For fine trim at the poolside we add small weights to the outside of an underwater drone, on the flat rear faces of its two lower arms. Each weight should be about 10 g. Two per arm are usual, and up to five must fit under the same pair of M4 × 16 screws with at least 6 mm of thread still engaged.

The origin is midway between the two screws, which stand at y ±14; x points outboard. A water passage opens in the arm's face from x −20 to 6 and y −8 to 8. It must not be closed off, or air will stay trapped and upset the trim. The hull's tail covers the face inboard of x −10. Chlorinated water, constantly. Eight a year.

Five weights under a 16 mm screw with 6 mm of thread leave 10 mm of stack, so each is 2 mm thick. Stainless 316 stands the pool water, and a laser cuts the whole outline with no tooling.

The plate is 18 × 40 mm with 3 mm corners, so its inboard edge stays 1 mm clear of the tail. Two 4.5 mm holes take the screws. A 10 × 12 mm window in the middle lies over the arm's passage and lets water in and air out through any stack.

What remains is 5.6 cm², and 5.6 × 0.2 × 8.0 g/cm³ = 9 g, or about 8 g under water. The plate is symmetrical, so it can't be fitted the wrong way round.

CAD program (build123d, mm):

```python
"""Trim plate. Its window lets the arm's well flood."""

from build123d import *

CLEAR = {2: 2.4, 3: 3.4, 4: 4.5, 5: 5.5}  # clearance holes by thread
TRIM_SIZE = (18, 40)
TRIM_WINDOW = (10, 12)
TRIM_T = 2
TRIM_SCREW_Y = 14

with BuildPart() as plate:
    with BuildSketch():
        RectangleRounded(*TRIM_SIZE, 3)
        RectangleRounded(*TRIM_WINDOW, 2, mode=Mode.SUBTRACT)
        with GridLocations(0, 2 * TRIM_SCREW_Y, 1, 2):
            Circle(CLEAR[4] / 2, mode=Mode.SUBTRACT)
    extrude(amount=TRIM_T)

result = plate.part
```
